Design the hub that joins a mower's blade disc to its motor shaft. It spins at 2,500 rpm just above wet grass. The motor drives with 0.16 N m at most and brakes with up to about 0.7 N m.

Distances run down the shaft from its 12 mm shoulder. Below that the shaft is 10 mm across for 22 mm, with one flat 4.2 mm from the axis. At 23.8 mm the inner ring of a ball bearing begins, 12.5 mm across; its outer ring starts at 12.6 mm and must stay free. An M4 screw at the shaft's end clamps ring and hub against the shoulder.

The plastic disc has a 3 mm web, from 13 to 16 mm down, with a 17.2 mm hole and three M4 screws from below on a 38 mm circle. Above the web the disc's cup leaves 54 mm across. Fixed screw heads reach 1.2 mm down on a 36 mm circle. 15,000 a year.

The disc is plastic and the shaft has only one narrow flat, so a steel hub takes the torque. At 0.7 N m half the flat carries about 390 N over 2.7 x 22 mm, some 7 MPa, which is little for sintered steel. Pressing also gives the flatted bore without broaching, and 15,000 a year justify the tool.

The hub fills the 23.8 mm between shoulder and bearing, so the end screw clamps the whole stack. Its lower nose narrows to 12.4 mm, to touch only the bearing's inner ring, and stays so for its last 0.5 mm. A plain cone that widens to 17 mm within 1 mm of height, starting right at the ring, would clear the outer ring's edge by only 0.04 mm, which the bearing's axial play can use up. With the straight length the gap is 0.5 mm.

A 17 mm body centres the disc. A flange 48 mm across and 5 mm thick sits on top of the web, well below the fixed screw heads. The three M4 threads are drilled and tapped in it afterwards, since pressing can't form them. Zinc flake protects it from the wet.

The model, in OpenSCAD:

```openscad
// Disc hub. Z runs up the shaft, whose 12 mm shoulder is at z = 22; the bearing begins at z = -1.8.

$fn = 96;

WALL = 3;
AXLE_D = 10;
AXLE_FLAT = 4.2;
AXLE_PLAY = 0.05;
SKID_S = -10;
SKID_T = 1.2;
WEB_S = 6;
HUB_TOP_S = 22;
HUB_D = 17;
HUB_PCD = 38;

low = SKID_S + SKID_T + 7;
r = HUB_D / 2;
flange = HUB_PCD / 2 + 5;
eps = 1;


module flatted(d, flat, z0, z1) {
    translate([0, 0, z0])
        linear_extrude(z1 - z0)
            difference() {
                circle(d = d);
                translate([flat, -d]) square([d, 2 * d]);
            }
}

module hub_bore(z0, z1) {
    flatted(AXLE_D + AXLE_PLAY, AXLE_FLAT + AXLE_PLAY / 2, z0, z1);
}

module hub() {
    difference() {
        // the nose stays narrow for 0.5 mm, clear of the bearing's outer ring
        rotate_extrude()
            polygon([
                [0, low],
                [6.2, low],
                [6.2, low + 0.5],
                [r, low + 1],
                [r, WEB_S + WALL],
                [flange, WEB_S + WALL],
                [flange, WEB_S + WALL + 5],
                [r, WEB_S + WALL + 5],
                [r, HUB_TOP_S],
                [0, HUB_TOP_S]
            ]);
        hub_bore(-5, 25);
        for (a = [60, 180, 300])
            rotate([0, 0, a])
                translate([HUB_PCD / 2, 0, WEB_S + WALL - eps])
                    cylinder(r = 2, h = 5 + 2 * eps);
    }
}

hub();
```
